Design the window through which a position lamp shines from the underside of a drone's arm. The arm's floor is 1.1 mm thick and has an opening of 8.2 x 3.8 mm with rounded corners. Measured up from the floor's outer face, a lamp board of 13 x 5.6 x 0.8 mm lies with its underside at 3.3 mm, its lamp hanging under its middle and two 1.3 mm holes 9.6 mm apart. The arm's upper half presses on the board near these holes when the arm is closed. The window sees sun, dust and 0 to 40 °C, and 400,000 are needed a year.

The arm's upper half already presses down here, so the lens can be trapped between floor and board without screws or glue. It is moulded in clear polycarbonate, which passes the light and stands knocks from below.

The window is 8 x 3.6 mm, 0.1 mm clear of the opening on each side, and 1.1 mm thick, so it ends flush with the floor. A 13 x 5.6 mm flange behind it is too large to fall through. Over the middle 7 mm the flange is only 1 mm thick, which leaves 1.2 mm under the board for the lamp.

The flange's ends rise to 3.3 mm and carry the board right where it is pressed. From each a 1.2 mm peg with a chamfered tip goes through the board and keeps the lamp over the window. The outer edge has a 0.3 mm bevel that leads the lens into its opening.

The mould parts at the flange's underside. Straight sides, up to 2.2 mm deep, would scrape along the steel as the lens comes out, and clear plastic shows the marks. So the sides, the pegs and the walls of the lamp's room all have 1° of draft, sloping away from the parting. This takes at most 0.04 mm off a side, and the pegs are 1.2 mm at their roots and thinner above, so the lens still fits.

The model, in OpenSCAD:

```openscad
// Lamp lens.

$fn = 96;

THIN = 1.1;  // the arm's floor, and so the window
RIB = 1.0;
TAPER = 1;  // degrees of draft, away from the flange's underside, where the mould parts
DRAFT = tan(TAPER);
LEAD = 0.3;  // the least lead-in of a pin or a hole
ARM_LOW = 29.6;
LENS = [8, 3.6];
LAMP_BOARD = [13, 5.6, 0.8];
LAMP_Z = 32.9;
LAMP_PEGS = 9.6;
CORNER = 1;

height = LAMP_Z - ARM_LOW;

// A round boss, r at its root, narrowing upward to a lead-in at its tip.
module spigot(r, h) {
    rotate_extrude()
        polygon([
            [0, 0],
            [r, 0],
            [r - (h - LEAD) * DRAFT, h - LEAD],
            [r - h * DRAFT - LEAD, h],
            [0, h]
        ]);
}

// The hull of a child at each corner of a rounded rectangle.
module corners(size) {
    hull()
        for (x = [-1, 1], y = [-1, 1])
            translate([x * (size[0] / 2 - CORNER), y * (size[1] / 2 - CORNER), 0])
                children();
}

// drawn upward from the parting, and turned over below
module window() {
    corners(LENS)
        spigot(CORNER, THIN);
}

module flange() {
    h = height - THIN;
    corners(LAMP_BOARD)
        cylinder(h = h, r1 = CORNER, r2 = CORNER - h * DRAFT);
}

// the lamp's room, which widens toward the board
module room() {
    low = THIN + RIB;
    high = height + 1;
    wide = 3.5 + (high - low) * DRAFT;
    rotate([90, 0, 0])
        linear_extrude(height = 2 * LAMP_BOARD[1], center = true)
            polygon([[-3.5, low], [3.5, low], [wide, high], [-wide, high]]);
}

// 1.16 across at the tip, the pegs grow to 1.2 at the root
module pegs() {
    root = height - 0.1;
    h = height + LAMP_BOARD[2] + LEAD - root;
    for (x = [-LAMP_PEGS / 2, LAMP_PEGS / 2])
        translate([x, 0, root])
            spigot(1.16 / 2 + h * DRAFT, h);
}

union() {
    translate([0, 0, THIN])
        rotate([180, 0, 0])
            window();
    difference() {
        translate([0, 0, THIN])
            flange();
        room();
    }
    pegs();
}
```
